Connects a robot joint's gear to the next link. Heights run from the seam with that link toward the gear.

- Next link: a ring face 80 to 92 mm across, 0.2 mm back from the seam, with sixteen hollows, 30° flanks, 1.6 mm deep, so that they end 1.8 mm from the seam; one is 3 mm wider. A vee clamp grips both parts at 92 mm across, within 6.5 mm of the seam.
- Gear output: flat face at 14 mm, 85 mm across, sixteen 4.5 mm holes on a 77 mm circle that lead to M4 threads from 24 mm up. The flange must centre on it.
- Around it: a fixed ring of 108 mm bore, from 6.5 mm up.
- Motor shaft: ends at 10 mm, 23 mm across, and turns fast. A 32 × 4 mm seal on it keeps the gear's grease in.
- A fixed-in tube, 20 mm outside, brings wires through the middle and turns with the output.
- Torque and tilting: 222 N m.
- 18,000 a year.

All seats are concentric, so I turn the flange from 7075 and mill the teeth.

A disc 10.5 mm thick bolts to the gear. A rim 1.5 mm high around the gear's 85 mm edge centres it. The torque puts 222 / 0.0385 / 16 = 360 N across each M4, and tilting pulls the farthest one with twice that, 720 N. At a friction of 0.15 this asks for 360 / 0.15 + 720 = 3120 N of clamping; an M4 of class 8.8 gives about 4000 N, so the screws hold. The screws stand midway between the teeth, because their counterbores reach out to 42.25 mm and cut into the ridge's bore. That leaves only 0.75 mm to the clamp groove at sixteen spots, so the load passes between them, and this is why I take the strong alloy.

The ridge is 92 mm across with a 30° flank for the clamp. Its teeth stop at 1.3 mm, short of the hollows' bottoms, so the flanks bear. The odd tooth is 2 mm wider in its 3 mm wider hollow and serves only as a key.

In the middle, the seal sits in a 32 mm recess. Below it a 21 mm bore takes the tube's stepped end as a press fit.

The part in build123d (millimetres):

```python
"""Large output flange. The seam lies at z = -70, and +z runs toward the gear."""

from math import hypot, pi, radians, tan
from types import SimpleNamespace
from typing import NamedTuple
from build123d import *

RATIO = 101
EFFICIENCY = 0.65
EDGE = 0.3
PLAY = 0.02
DRAFT = 2
PITCH = {2: 0.4, 2.5: 0.45, 3: 0.5, 4: 0.7, 5: 0.8, 6: 1, 8: 1.25}
CLEAR = {2: 2.2, 3: 3.4, 4: 4.5, 5: 5.3, 6: 6.6, 8: 8.5}
HEAD = {2: (3.8, 1.5), 2.5: (4.5, 2), 3: (5.5, 2.5), 4: (7, 3), 5: (8.5, 4), 6: (10, 5), 8: (13, 6)}  # ISO 4762: head, key
DRILL_POINT = 118
BOARD = 1.6
SEAM, FACE_GAP, RIDGE_TIP, RIDGE_DEPTH, NECK_WALL, FLANK = 6.5, 0.2, 2.6, 3, 3, 30
TEETH, TOOTH_APEX, TOOTH_TIP = 16, 1.8, 1.3
ODD_TOOTH, ODD_HOLLOW = 2, 3  # so much wider than the rest: the odd tooth is only a key, with 0.25 of room on each flank
WIDE = SimpleNamespace(name="Large", ring_r=57.5, ridge=46, tube_r=43, collar=5.5, flare=20)
SPIGOT_R = 33.5
SLEEVE = 6.7
SLEEVE_SEAT = 0.3
WRIST_SCREWS = 8
LARGE = SimpleNamespace(
    name="Large", r=58, ring_r=WIDE.ring_r, shoulder=-63.5, neck=61.5, blend=7,
    rim=36.5, crown=66, crown_tilt=6, cap_edge=11, cap_floor=7, cap_screw=12,
    pillar_r=49.5, pillars=(45, 135, 225, 315), cap_posts=(10, 6, 6, 10),
    # the inside of the joint
    room_r=53.8, seat=-23, web=-18.5, floor=-17, deck=14, window=(18, 28, 10),
    gear=25, gear_r=55, gear_pcd=102, screws=12, m=4, gear_screw=30, brim=3, rollers=19, race_r=44, race=3.5,
    spline_r=42.5, spline=10, spline_pcd=77, spline_screws=16, spline_at=180 / TEETH, pitch_r=31.75, flange_screw=25, flange_grip=6, flange_face=-66.5,
    bearing="6805", shaft_r=12.5, shaft_bore=10.5, inner_ring_r=14.4, bearing_r=18.5, bearing_w=7, waves=4, circlip=1.5, circlip_r=19, circlip_w=2.3, seal_r=16, seal_w=4,
    tube_r=10, tube_bore=8.5, tube_bearing="F6704", tube_bearing_r=13.5, guide_r=7, bundle=2.7,
    stator_r=42.5, stack=16, winding=5.5, stator_rim=2.2, gap_r=31.5, rotor_bore=25.5, motor_z=-12,
    pin_r=36, brake_at=180, leads_at=108, head_at=270, gear_mean=108, peak=150, motor_torque=1.7, motor_amps=11.2, motor_lead="AWG16",
    code_bore=15, code_r=28, pole_pairs=64, star_bore=20, star_root=27, friction_r=25, washer_sheet=0.7, washer_free=2.6, washer_force=205,
    snap=SimpleNamespace(t=1.75, groove_r=18.75, back=4.4, lug=6, hole=2.5, gap=5.6))
SMALL = SimpleNamespace(
    name="Small", r=38.5, ring_r=38, shoulder=-45.7, neck=47, blend=6,
    rim=24, crown=58, crown_tilt=3, cap_edge=13, cap_floor=2, cap_screw=6,
    pillar_r=29.5, pillars=(60, 180, 300), cap_posts=(13, 13, 13),
    # the inside of the joint
    room_r=34.8, seat=-22.5, web=-19, floor=-17.5, deck=5, window=(14, 26, 9),
    gear=14, gear_r=35, gear_pcd=64, screws=8, m=3, gear_screw=20, brim=2.5, rollers=12, race_r=27, race=2.2,
    spline_r=25, spline=6, spline_pcd=44, spline_screws=8, spline_at=0, pitch_r=17.8, flange_screw=16, flange_grip=5.5, flange_face=-53,
    bearing="6803", shaft_r=8.5, shaft_bore=6.5, inner_ring_r=9.95, bearing_r=13, bearing_w=5, waves=3, circlip=1.2, circlip_r=13.35, circlip_w=1.75, seal_r=11.5, seal_w=3,
    tube_r=6, tube_bore=5, tube_bearing="F6701", tube_bearing_r=9, guide_r=6, bundle=1.9,
    stator_r=25, stack=8, winding=4, stator_rim=1.6, gap_r=17.5, rotor_bore=13, motor_z=-11,
    pin_r=22, brake_at=100, leads_at=330, head_at=152, gear_mean=11, peak=28, motor_torque=0.25, motor_amps=3.4, motor_lead="AWG22",
    code_bore=7.5, code_r=15, pole_pairs=32, star_bore=11, star_root=16, friction_r=15, washer_sheet=0.3, washer_free=2.3, washer_force=55,
    snap=SimpleNamespace(t=1.2, groove_r=10.5, back=2.8, lug=4.2, hole=2, gap=3.6))
SEAL_WEB = 1.5
SHIELD = 3
SHIELD_ROOF = 1.5
PRELOAD = 1
CIRCLIP_PLAY = 0.1
CIRCLIP_LAND = 1.3
SHAFT_STEP, TRACK_UNDER = 0.5, 0.05  # on the radius; the gear seal's track stays within h11
LOWER_POST = 14
PLATE = 4
UPPER_POST = 8
STAR_RISE = 6.7
BRAKE_WASHER = 1.3
BRAKE_SHIM = 1.3
PIN_BOSS = 1
TUBE_STEP = 0.5
CODE_RING, POLE, TRACK_SPACING, READ_GAP, READ_CHIP = 1.5, 1.28, 3.6, 0.4, 0.9
WEAR_FLANGE = 0.7
for s in (LARGE, SMALL):
    s.face = s.shoulder + WEAR_FLANGE
    s.bearing_floor = s.seat + s.seal_w + SEAL_WEB
    s.lower_bearing = s.bearing_floor + PRELOAD
    s.shield_top = s.deck + SHIELD
    s.roof = s.shield_top - SHIELD_ROOF
    s.upper_bearing = s.roof - s.bearing_w
    s.circlip_z = s.upper_bearing - s.circlip - CIRCLIP_PLAY
    s.shield_end = s.circlip_z - CIRCLIP_LAND
    s.race_z = s.seat - s.brim - s.rollers
    s.spline_z = s.race_z - 1 - s.spline
    s.nose_r = s.shaft_r - SHAFT_STEP
    s.flange_track, s.gear_track = s.nose_r - SHAFT_STEP, s.shaft_r - TRACK_UNDER
    s.star_z = s.shield_top + STAR_RISE
    s.shim_z = s.star_z - BRAKE_WASHER - BRAKE_SHIM
    s.snap_z = s.shim_z - s.snap.t
    s.plate_z = s.shield_top + LOWER_POST
    s.head_z = s.plate_z + PLATE
    s.chip_r = s.pole_pairs * POLE / pi - TRACK_SPACING / 2
    s.motor_code_z = s.plate_z - BOARD - READ_CHIP - READ_GAP - CODE_RING
    s.output_code_z = s.head_z + BOARD + READ_CHIP + READ_GAP
    s.shaft_top = s.motor_code_z - 1.3
    s.tube_top = s.output_code_z + CODE_RING + 1
    s.board_z = s.head_z + UPPER_POST
    s.disc_r = s.pillar_r + 4
    s.lead_r = s.stator_r - s.stator_rim - 2
    s.tie_r = s.stator_r - 2
    s.spring_z = s.shield_top + PIN_BOSS
    s.rated = min(s.gear_mean, round(s.motor_torque * RATIO * EFFICIENCY))
    s.amps = round(s.motor_amps * s.rated / (s.motor_torque * RATIO * EFFICIENCY), 1)


class Round(NamedTuple):
    """A rounded corner of a turned profile."""
    r: float
    z: float
    radius: float


def broken(corners):
    """The profile with each (r, z, chamfer) corner cut off."""
    points = []
    for k, corner in enumerate(corners):
        if len(corner) == 2 or isinstance(corner, Round):
            points.append(corner)
            continue
        r, z, size = corner
        for other in (corners[k - 1], corners[(k + 1) % len(corners)]):
            share = size / hypot(other[0] - r, other[1] - z)
            points.append((r + (other[0] - r) * share, z + (other[1] - z) * share))
    return points


def section(corners, plane=Plane.XZ):
    points = broken(corners)
    with BuildSketch(plane) as sketch:
        Polygon(*[p[:2] for p in points], align=None)
        for p in points:
            if isinstance(p, Round):
                fillet(sketch.vertices().sort_by_distance((p.r, p.z, 0))[0], p.radius)
    return sketch.sketch


def turned(corners):
    with BuildPart() as part:
        revolve(section(corners), Axis.Z)
    return part.part


def band(bore, r, z0, z1, edge=EDGE):
    """The profile of a plain ring."""
    return [(x, z, edge) if edge and x else (x, z) for x, z in ((bore, z0), (r, z0), (r, z1), (bore, z1))]


def lean(depth, angle=DRAFT):
    return depth * tan(radians(angle))


def around(count, first=0):
    return [first + 360 * k / count for k in range(count)]


def upward(r, angles, z):
    return [Rot(0, 0, a) * Pos(r, 0, z) for a in angles]


def downward(r, angles, z):
    return [at * Rot(180, 0, 0) for at in upward(r, angles, z)]


def outward(r, angles, z):
    return [at * Rot(0, 90, 0) for at in upward(r, angles, z)]


def point_of(d):
    return d / 2 / tan(radians(DRILL_POINT / 2))


def drill_depth(m, depth):
    return depth + 2 * PITCH[m]


def tapped(m, depth):
    """A blind thread down from the origin, with its tap drill."""
    core, deep = (m - PITCH[m]) / 2, drill_depth(m, depth)
    return turned([(0, 0), (m / 2, 0), (m / 2, -depth), (core, -depth), (core, -deep), (0, -deep - point_of(2 * core))])


RIDGE_ROOT = RIDGE_TIP + lean(RIDGE_DEPTH, FLANK)


def bore_of(c):
    return c.ridge - RIDGE_DEPTH - NECK_WALL


def ridge(c, seam, way):
    """The ridge's profile from the bore's mouth to the neck's root; the body lies that way from the seam."""
    neck = c.ridge - RIDGE_DEPTH
    return [(bore_of(c), seam + way * FACE_GAP), (c.ridge, seam + way * FACE_GAP), (c.ridge, seam + way * RIDGE_TIP),
            (neck, seam + way * RIDGE_ROOT), (neck, seam + way * SEAM)]


def tooth(c, extra, tip):
    """A tooth along +x that points down from the seam; the odd one is wider by extra."""
    root, land = (extra / 2 + (TOOTH_APEX - z) / tan(radians(FLANK)) for z in (-FACE_GAP, tip))
    outline = [(-root, FACE_GAP), *([(-land, -tip), (land, -tip)] if land else [(0, -tip)]), (root, FACE_GAP)]
    with BuildPart() as part:
        extrude(section(outline, Plane.YZ.offset(bore_of(c) - 1)), c.ridge - bore_of(c) + 2, dir=(1, 0, 0))
    return part.part


def teeth(c, tip=TOOTH_TIP):
    """The ring of teeth; run to their apex, they are the hollows of the mating face."""
    with BuildPart() as part:
        add(tooth(c, ODD_TOOTH if tip < TOOTH_APEX else ODD_HOLLOW, tip))
        with Locations(upward(0, around(TEETH)[1:], 0)):
            add(tooth(c, 0, tip))
        if tip < TOOTH_APEX:
            revolve(section(band(bore_of(c), c.ridge, -SEAM, SEAM, 0)), Axis.Z, mode=Mode.INTERSECT)
    return part.part


WRIST_ANGLES = around(WRIST_SCREWS, 180 / WRIST_SCREWS)
SPIGOT_SCREW = SLEEVE_SEAT + SLEEVE / 2  # from the spigot's face
SPIGOT_THREAD = 6


def flange_floor(s):
    return s.spline_z - s.seal_w - 0.6


def flange_profile(s):
    back, seal, tube = s.spline_z + 1.5, s.spline_z - s.seal_w, s.tube_r + TUBE_STEP
    inside = [(s.spline_r, back, EDGE), (s.spline_r, s.spline_z), (s.seal_r, s.spline_z, EDGE), (s.seal_r, seal), (s.shaft_r + 0.5, seal),
              (s.shaft_r + 0.5, flange_floor(s)), (tube, flange_floor(s)), (tube, s.flange_face)]
    if s is LARGE:
        return [(bore_of(WIDE), s.flange_face), *ridge(WIDE, s.shoulder - SEAM, 1), (WIDE.ridge, s.shoulder), (WIDE.ridge, back, EDGE), *inside]
    return [(SPIGOT_R - PLAY, s.flange_face, 0.5), (SPIGOT_R - PLAY, back, EDGE), *inside]


def spline_angles(s):
    return around(s.spline_screws, s.spline_at)


def counterbore_of(m):
    return HEAD[m][0] + 0.5


s = LARGE

with BuildPart() as part:
    revolve(section(flange_profile(s)), Axis.Z)
    with Locations(downward(s.spline_pcd / 2, spline_angles(s), s.flange_face)):
        CounterBoreHole(CLEAR[s.m] / 2, counterbore_of(s.m) / 2, s.spline_z - s.flange_grip - s.flange_face)
    if s is LARGE:
        with Locations((0, 0, s.shoulder - SEAM)):
            add(teeth(WIDE))
    else:
        with Locations(outward(SPIGOT_R, WRIST_ANGLES, s.flange_face + SPIGOT_SCREW)):
            add(tapped(3, SPIGOT_THREAD), mode=Mode.SUBTRACT)

result = part.part
```
